- Left-handed propeller for a ducted underwater thruster that runs both ways.
- Duty: 49 N at 3,500 rpm; motor torque 0.35 N·m lasting, 0.43 peak.
- Datum: the shaft's axis and the rotor's flat rear face.
- Rotor: 35 mm across, reaching 25 mm forward of the datum. It has two M3 threads in the rear face, 10 mm either side of the axis, and two 5 mm flushing holes at right angles to them, also 10 mm out.
- The shaft's head, 8 mm across and 1.5 high, stands on the rear face.
- Duct: 78 mm bore, straight from 18 mm forward of the datum to its level.
- Fixed parts, 40 mm across, begin 26 mm forward of the datum and 3 mm behind it. The rear one is a hollow cone, open toward the propeller and 36 mm across inside, so the screws' heads can reach into it.
- Salt water with some sand.
- 90 a year.

For 49 N, the ring between a 78 mm duct and a 40 mm hub has to pass water at √(49 / (1025 × 0.0035)) = 3.7 m/s. At 58 turns a second, a pitch of 74 mm advances 4.3 m/s, which leaves some slip. The pitch is the same at every radius.

There are three blades, 76 mm over the tips, so 1 mm clears the duct. The chord grows to about 29 mm and the thickness falls from about 2.5 mm at the hub to 1.5 mm at the tip. Each blade carries 16 N some 10 mm from its root, about 7 MPa in bending, which PA12 bears easily. Both edges are equally round, since it runs both ways.

The hub is a cup that slips over the rotor with 0.25 mm all round, and its 2 mm floor is screwed to the rear face. At peak torque each screw carries 0.43 / 0.02 = 22 N. Further holes pass the shaft's head and continue the flushing holes. Sintering makes the twisted blades without a mould.

The part in CadQuery (millimetres):

```python
"""Propeller mirrored.

z points forward along the shaft's axis, and the rotor's rear face, the datum, lies at z = -10.
"""

import math
import cadquery as cq

CLEAR = {2: 2.4, 2.5: 2.9, 3: 3.4, 4: 4.5, 5: 5.5}  # clearance holes by thread
DUCT_HALF = 22
HUB_R = 20
ROTOR_D = 35
ROTOR_Z = (-7, 15)
ROTOR_HUB_Z = (-10, -3.5)
SHAFT_HEAD = (8, 1.5)
PROP_R, PROP_PITCH, PROP_WALL, BLADES, PROP_SCREWS = 38, 74, 2, 3, 10
BLADE_ROWS = [(14, 17, 2.8), (22, 24, 2.4), (30, 29, 1.9), (39, 24, 1.5)]  # radius, chord, thickness


def section(points):
    """The half section of a round piece, from (diameter, z), ready to revolve about z."""
    return cq.Workplane("XZ").polyline([(d / 2, z) for d, z in points]).close()


def make_propeller():
    """Right-handed, with a constant pitch."""
    rows = [
        cq.Workplane("YZ", origin=(radius, 0, 0))
        .slot2D(chord, thick, math.degrees(math.atan(PROP_PITCH / (2 * math.pi * radius))))
        .val()
        for radius, chord, thick in BLADE_ROWS
    ]
    blade = cq.Workplane(obj=cq.Solid.makeLoft(rows)).intersect(
        cq.Workplane("XY").cylinder(2 * DUCT_HALF, PROP_R)
    )
    seat = ROTOR_HUB_Z[0]
    propeller = (
        cq.Workplane("XY", origin=(0, 0, seat - PROP_WALL))
        .circle(HUB_R)
        .extrude(ROTOR_Z[1] - seat + PROP_WALL)
    )
    for i in range(BLADES):
        propeller = propeller.union(blade.rotate((0, 0, 0), (0, 0, 1), i * 360 / BLADES))
    rotor = section(
        [
            (0, seat),
            (ROTOR_D + 0.5, seat),
            (ROTOR_D + 0.5, ROTOR_Z[1] - 0.6),
            (ROTOR_D + 1.6, ROTOR_Z[1]),
            (0, ROTOR_Z[1]),
        ]
    ).revolve(360, (0, 0, 0), (0, 1, 0))
    return (
        propeller.cut(rotor)
        .copyWorkplane(cq.Workplane("XY", origin=(0, 0, ROTOR_Z[1])))
        .pushPoints([(-PROP_SCREWS, 0), (PROP_SCREWS, 0)])
        .hole(CLEAR[3])
        .pushPoints([(0, -PROP_SCREWS), (0, PROP_SCREWS)])
        .hole(5)  # flushes the motor
        .pushPoints([(0, 0)])
        .hole(SHAFT_HEAD[0] + 1)
    )


result = make_propeller().mirror("XZ")
```
